This wall closes the back of a small satellite's body and stiffens it. Heights are from the launcher's face, x from mid-width, seen from outside.

- It fills 554 mm between two side walls, from height 40 to 434.
- Three decks behind it have M4 threads at x ±75 and ±225, heights 45, 237 and 429. The lowest deck also has 3 mm dowels at x ±180.
- M3 screws through the side walls enter its edges at heights 100, 242.5 and 385, 4 mm from its inner face.
- Two star trackers with 66 mm hoods look out, 30° sideways and 25° down. Their axes cross the outer face at x ±130, height 316. Leave 5 mm round the hoods.
- M12 x 1 units screw in at (-57, 120), (57, 120), (57, 160) and (±35, 340).
- An antenna shelf takes M4 screws at x 0 and ±50, height 392.
- Launch puts 4.2 kN of shear along it.
- Twelve a year, as light as practical.

The wall is mostly a shear panel with holes, so I mill it from 6061 plate: 8 mm at the edges and round fittings, 1.5 mm skin elsewhere. Eight millimetres leaves room for M3 threads in the edges and for sunk M4 heads.

The lower half has rectangular pockets from inside, left out where an M12 unit needs thread. The upper half has large openings, so there I cut a triangular grid from outside with 3 mm ribs, which carries shear in any direction. Triangles that would touch a window, a lead's hole or a shelf screw stay solid.

The tracker windows are 120 x 100 mm with 30 mm corners, centred at x ±136, height 314, because the trackers look out on a slant. Between and beside them, less two holes, 290 mm of width remains: 4,200 / (290 x 1.5) = 10 MPa even on bare skin.

One dowel gets a round hole and the other a slot, so their spacing needn't be exact. The wall is painted white.

The part in CadQuery (millimetres):

```python
"""Rear wall."""

from math import hypot
import cadquery as cq

PITCH = 0.5  # M3
CLEAR = 4.5  # M4
SINK = (7.5, 4.2)
PEG = (3, 10)  # ISO 2338 dowels, pressed half into a reamed hole
PEG_DEPTH = PEG[1] / 2 + 0.5
PEG_SLIP = 3.1
PEG_SLOT = 4.5

BUS = 570
WALL = 8
DECK_T = 10
WEB_H = 182
INNER = BUS - 2 * WALL
RING_H = 40
BASE_Z = RING_H
MID_Z = BASE_Z + DECK_T + WEB_H
TOP_Z = MID_Z + DECK_T + WEB_H
DECK = TOP_Z + DECK_T
BUS_H = DECK - BASE_Z
GRID, CELL_W, CELL_R, SKIN = 50, 46, 8, 1.5  # lightening pockets
WALL_PEGS = (-180, 180)
EDGE_SCREWS = (-225, -75, 75, 225)
DECK_LINES = tuple(z + DECK_T / 2 for z in (BASE_Z, MID_Z, TOP_Z))
CORNER_SCREWS = (100, 242.5, 385)  # heights of the M3 threads in both edges
ISO_PITCH, ISO_SIDE, ISO_RIB, ISO_R, ISO_Z, ISO_ROWS = 50, 58, 3, 4, 247, 3  # triangular grid of the upper half
REAR_ISO_FROM = -250
ISO_COLUMNS = 10
WALL_CELL_H = 54
SLAB_ROWS = (83, 141, 199)
TRACKER_WINDOW = (136, 314, 120, 100)
SUN_REAR = (57, 120)
ARMING_AT = (-57, 120)
UMBILICAL_AT = (-57, 160)
SHELF_Z = 425
SHELF_PATCHES, SHELF_SCREWS, SHELF_LEAD_Z = [(-35, 54), (35, 54)], [(x, -33) for x in (-50, 0, 50)], 340


def slab(spots, w, h, height, r):
    """Rectangles with round corners, from z = 0 up."""
    return cq.Workplane("XY").pushPoints(spots).rect(w, h).extrude(height).edges("|Z").fillet(r)


def free_cells(xs, ys, w, h, r, holes):
    """The middles of those pockets of a grid that leave a wall round every hole (x, y, d)."""
    gap = lambda cx, cy, x, y: hypot(max(abs(x - cx) - w / 2 + r, 0), max(abs(y - cy) - h / 2 + r, 0)) - r
    return [(cx, cy) for cx in xs for cy in ys if all(gap(cx, cy, x, y) > d / 2 + 1.2 for x, y, d in holes)]


def inset_triangle(points, rib):
    """The corners of the pocket that leaves half a rib along each side of a triangle."""
    a, b, c = (cq.Vector(*p) for p in points)
    sides = ((b - c).Length, (c - a).Length, (a - b).Length)
    middle = (a * sides[0] + b * sides[1] + c * sides[2]) * (1 / sum(sides))
    inradius = (b - a).cross(c - a).Length / sum(sides)
    inset = [middle + (p - middle) * (1 - rib / 2 / inradius) for p in (a, b, c)]
    return [(p.x, p.y) for p in inset]


def isogrid(start, keep_out=()):
    """Triangular pockets between upright ribs; none reaches into a box (x, y, w, h) of keep_out."""
    outline = cq.Workplane("XY", origin=(0, 0, SKIN))
    for column in range(ISO_COLUMNS):
        edge = lambda k: start + (column + (column + k) % 2) * ISO_PITCH
        for k in range(-1, 2 * ISO_ROWS):
            points = [(edge(j), ISO_Z + min(max(j, 0), 2 * ISO_ROWS) * ISO_SIDE / 2) for j in (k, k + 1, k + 2)]
            xs, ys = zip(*points)
            if not any(min(xs) < x + w / 2 and max(xs) > x - w / 2 and min(ys) < y + h / 2 and max(ys) > y - h / 2 for x, y, w, h in keep_out):
                outline = outline.polyline(inset_triangle(points, ISO_RIB)).close()
    return outline.extrude(WALL - SKIN).edges("|Z").fillet(ISO_R)


def spaced(count, pitch):
    return [(k - (count - 1) / 2) * pitch for k in range(count)]


WALL_PEG_HOLES = [(x, DECK_LINES[0]) for x in WALL_PEGS]
WALL_SCREWS = [(x, z) for z in DECK_LINES for x in EDGE_SCREWS]


def wall_plate(width):
    """A wall: y is the height over the launch face, z points outward."""
    return (
        cq.Workplane("XY")
        .center(0, BASE_Z + BUS_H / 2)
        .rect(width, BUS_H)
        .extrude(WALL)
        .copyWorkplane(cq.Workplane("XY", origin=(0, 0, WALL)))
        .pushPoints(WALL_SCREWS)
        .cboreHole(CLEAR, *SINK)
        # for the free ends of a pair of dowels: a slip hole, and a slot that points at it
        .copyWorkplane(cq.Workplane("XY"))
        .pushPoints(WALL_PEG_HOLES[:1])
        .circle(PEG_SLIP / 2)
        .pushPoints(WALL_PEG_HOLES[1:])
        .slot2D(PEG_SLOT, PEG_SLIP)
        .cutBlind(PEG_DEPTH)
    )


def corner_threads(part):
    """Blind M3 threads, drilled three pitches deeper."""
    thread = (3 - PITCH, 3, 9, 9 + 3 * PITCH)
    return (
        part.copyWorkplane(cq.Workplane("YZ", origin=(INNER / 2, 0, 0)))
        .pushPoints([(z, WALL / 2) for z in CORNER_SCREWS])
        .cboreHole(*thread)
        .copyWorkplane(cq.Workplane("ZY", origin=(-INNER / 2, 0, 0)))
        .pushPoints([(WALL / 2, z) for z in CORNER_SCREWS])
        .cboreHole(*thread)
    )


def make_rear_wall():
    """Seen from behind, so its x runs against the satellite's."""
    x, z, w, h = TRACKER_WINDOW
    windows, shelf = [(x, z), (-x, z)], [(px, SHELF_Z + pz) for px, pz in SHELF_SCREWS]
    units, leads = [(-px, pz) for px, pz in (SUN_REAR, ARMING_AT, UMBILICAL_AT)], [(px, SHELF_LEAD_Z) for px, _ in SHELF_PATCHES]
    cells = free_cells(spaced(10, GRID), SLAB_ROWS, CELL_W, WALL_CELL_H, CELL_R, [(*p, 12) for p in units])
    part = (
        wall_plate(INNER)
        .cut(slab(windows, w, h, WALL, 30))
        .copyWorkplane(cq.Workplane("XY", origin=(0, 0, WALL)))
        .pushPoints(units + leads)
        .hole(12)
        .copyWorkplane(cq.Workplane("XY", origin=(0, 0, WALL)))
        .pushPoints(shelf)
        .hole(4)
    )
    return (
        corner_threads(part)
        .cut(slab(cells, CELL_W, WALL_CELL_H, WALL - SKIN, CELL_R))
        .cut(isogrid(REAR_ISO_FROM, [(*p, w, h) for p in windows] + [(*p, 12, 12) for p in leads + shelf]))
    )


result = make_rear_wall()
```
